Six servos in the wings and tail of each unmanned aircraft sit in bays behind removable lids. We need the frame inside the skin that each lid is screwed to: 600 a year, one design for all six.

Datum: the middle of the servo's arm, on its shaft's axis; x aft, y along the shaft.

The skin's window runs from x −50.6 to 30.6 and y −46.6 to 8.6. The lid fills it and is held by four 2.2 × 9.5 mm tapping screws at x −45 and 25, y −40 and 2; the lid is 1.5 thick. The servo and its posts, which are fixed to the lid, pass through between x −39.7 and 19.7, y −42 and 4. A rib's face is at about y 16 in every bay; the tail has another at y −54.1. The skin is slightly curved in the tail and not quite parallel to the shaft in the wing: a flat frame set square to the servo stands off it by up to about 1 mm in places.

A stalled servo pushes with 75 N along x, at y 0 and 18 mm outside the skin's inner face.

The frame has to do two things: give the screws something to bite, and carry their load into the skin and the rib. I cut it by laser from 6 mm birch plywood. With the 1.5 mm lid, a 9.5 mm screw goes right through it and uses the whole thickness.

It measures 96 × 70 mm, from x −58 to 38 and y −54 to 16. That overlaps the skin by 7.4 mm all round the window for glue, and its edges just meet the ribs. The frame is flat and the skin is not quite, so bed it in epoxy thickened to fill the gap of up to about 1 mm.

The opening is 60 × 50 mm and clears the servo's posts by 0.3 mm. This leaves 18 mm wide ends, where the four 1.7 mm pilot holes sit.

The 75 N is about 19 N a screw in shear on average. It acts 19 mm to one side of the screws' middle, and that twist of 1.43 N m brings the two screws at y 2 to about 24 N each. Its 18 mm lever adds 1.35 N m, or about 10 N of pull on each of the two screws at one end, over their 70 mm spacing.

CAD program (build123d, mm):

```python
"""Servo mount. Bonded inside the lower skin; the lid is screwed to it.

x and y are the brief's. z = 0 is the face on the skin, 10.2 mm outside the shaft's axis; z points inward.
"""

from build123d import *

HEAVY_RIB = 6
LID_HOLES = [(x, y) for x in (-45, 25) for y in (-40, 2)]
MOUNT_X, MOUNT_Y = (-58, 38), (-54, 16)


def patch(x, y, radius=0.0):
    """A rectangle between two values of x and of y."""
    face = Face(Wire.make_polygon([(x[0], y[0]), (x[1], y[0]), (x[1], y[1]), (x[0], y[1])] if (x[1] - x[0]) * (y[1] - y[0]) > 0 else
                                  [(x[0], y[0]), (x[0], y[1]), (x[1], y[1]), (x[1], y[0])]))
    return face.fillet_2d(radius, face.vertices()) if radius else face


def disc(x, y, d):
    return Face(Wire.make_circle(d / 2, Plane((x, y, 0))))


thickness = HEAVY_RIB
outlines = [patch(MOUNT_X, MOUNT_Y, 3)]
openings = [patch((-40, 20), (-44, 6), 1), *(disc(x, y, 1.7) for x, y in LID_HOLES)]

upright = lambda faces: [f if f.normal_at().Z > 0 else -f for f in faces]
with BuildPart() as piece:
    with BuildSketch():
        add(upright(outlines))
        if openings:
            add(upright(openings), mode=Mode.SUBTRACT)
    extrude(amount=thickness, dir=(0, 0, 1))

result = piece.part
```
